- Carries one motor of a quadcopter; 12,000 a year, and one shape must serve all four corners.
- Datum: frame centre. The arm runs out at 40° from the x axis.
- Motor: at 142.5 mm along the arm, a 27 mm round foot with four M3 screws from below on a 19 mm circle, at 45° to the arm. A 7 mm washer and a screw head at the shaft's end reach 0.5 mm below the foot.
- Root: clamped between two flat decks by M3 screws at (23.5, 16) and (9, 26). The decks end 33 mm out along the arm. The root must keep to its own quadrant.
- An M3 screw at (15.25, 15.25) holds the electronics and stays in place when the arm is changed.
- Three 2.2 mm leads lie side by side along the top.
- Lift is up to 20 N; the motor may rise 1.5 mm.
- Crashes on grass are normal.

Stiffness settles the section. From the decks' edge to the motor is 110 mm. In 7075 aluminium, 11 mm wide and 5 thick, the motor rises 20 x 110³ / (3 x 71,700 x 115) = 1.1 mm. The stress stays under 50 MPa, so there is much in hand for knocks. The three leads take 6.6 mm of the width.

The arm is flat, so it is cut by laser from 5 mm sheet. The screw holes are drilled afterwards, and the piece is tumbled and anodised black. Being flat, it can be turned over for the opposite hand.

A 3.6 mm slot, open toward the frame's centre, straddles the electronics screw. With the two root screws out and the electronics screw eased, the arm slides away outward. The root flares to reach both screws, and two three-cornered windows lighten it. The motor pad is about 27 mm across, and its 11 mm hole clears the shaft's washer and screw.

The model, in build123d:

```python
"""Arm. All four are alike; two are turned over. The root is forked round the stack screw, so that two screws free an arm."""

import math
from build123d import *

def sin(degrees):
    return math.sin(math.radians(degrees))


def cos(degrees):
    return math.cos(math.radians(degrees))


def four(x, y):
    return [(x, y), (-x, y), (-x, -y), (x, -y)]


WHEELBASE, ARM_ANGLE = 285, 40
ARM_W = 11
ARM_T = 5
M3_HOLE = 3.2
STACK = 30.5  # standard stack pattern
ROOT_HOLES = [(23.5, 16), (9, 26)]
MOTOR_PCD, MOTOR_BORE = 19, 11  # standard 19 mm motor face, four M3
ROOT_GAP, FORK_W = 0.1, 3.6
ARM_PAD = [(-27, ARM_W / 2, 30), (-13, 8.5, 10), (-7, 14, 2), (-2.5, 11.5, 3), (2.5, 11.5, 3), (8, 14, 2), (12, 8, 6)]
ARM_NOSE, ARM_WAIST, ARM_FLARE = 20, 23.5, 45
ROOT_WINDOWS = [[(2.6, 10.8, 1.5), (15, 21.5, 1.5), (2.6, 22, 1.5)], [(8.6, 2.6, 1.5), (21.5, 2.6, 1.5), (22.5, 14, 1.5)]]


def outline(corners, inset=0.0, z=0.0):
    """The face inside the rounded corners, drawn in by inset, at height z."""
    if sum(a[0] * b[1] - b[0] * a[1] for a, b in zip(corners, corners[1:] + corners[:1])) < 0:
        corners = corners[::-1]
    points, ends, edges = [Vector(x, y, z) for x, y, _ in corners], [], []
    for k, (*_, r) in enumerate(corners):
        come, go = (points[k] - points[k - 1]).normalized(), (points[(k + 1) % len(points)] - points[k]).normalized()
        turn = math.atan2(come.cross(go).Z, come.dot(go))
        corner = points[k] + Vector(0, 0, 1).cross(come + go) * (inset / (1 + come.dot(go)))
        reach = r and max(r - inset * math.copysign(1, turn), 0.3 * r) * abs(math.tan(turn / 2))
        ends.append((corner - come * reach, come, corner + go * reach))
    for (start, come, end), following in zip(ends, ends[1:] + ends[:1]):
        if (end - start).length > 1e-6:
            edges.append(Edge.make_tangent_arc(start, come, end))
        edges.append(Edge.make_line(end, following[0]))
    return Face(Wire(edges))


def on_arm(along, aside=0.0, r=0.0):
    """A corner of the arm that points toward +x and +y, from its distance along the arm and aside of it."""
    return (along * cos(ARM_ANGLE) - aside * sin(ARM_ANGLE), along * sin(ARM_ANGLE) + aside * cos(ARM_ANGLE), r)


MOTOR_AT = on_arm(WHEELBASE / 2)[:2]
MOTOR_SCREWS = four(MOTOR_PCD / 2 * cos(45), MOTOR_PCD / 2 * sin(45))
MOTOR_HOLES = [on_arm(WHEELBASE / 2 + s, t)[:2] for s, t in MOTOR_SCREWS]

pad = [on_arm(WHEELBASE / 2 + s, -t, r) for s, t, r in ARM_PAD] + [on_arm(WHEELBASE / 2 + ARM_NOSE, 0, 2)]
pad += [on_arm(WHEELBASE / 2 + s, t, r) for s, t, r in reversed(ARM_PAD)]
end, aside = (STACK * (cos(ARM_ANGLE) + sin(ARM_ANGLE)) + FORK_W) / 2, STACK / 2 * (cos(ARM_ANGLE) - sin(ARM_ANGLE))
left, right = aside + FORK_W / 2, aside - FORK_W / 2
fork = [on_arm(6, left, 1), on_arm(end, left, 1.7), on_arm(end, right, 1.7), on_arm(6, right, 1)]
root = [on_arm(45, ARM_W / 2, ARM_FLARE), (8, 31.5, 3), (ROOT_GAP, 23, 2), (ROOT_GAP, 9.5, 1), *fork, (8, ROOT_GAP, 1), (ARM_WAIST, ROOT_GAP, 1),
        on_arm(35, -ARM_W / 2, ARM_FLARE)]
with BuildPart() as arm:
    with BuildSketch():
        add(outline(root + pad))
        with Locations(*ROOT_HOLES, *MOTOR_HOLES):
            Circle(M3_HOLE / 2, mode=Mode.SUBTRACT)
        with Locations(MOTOR_AT):
            Circle(MOTOR_BORE / 2, mode=Mode.SUBTRACT)
        add([outline(window) for window in ROOT_WINDOWS], mode=Mode.SUBTRACT)
    extrude(amount=ARM_T)

result = arm.part
```
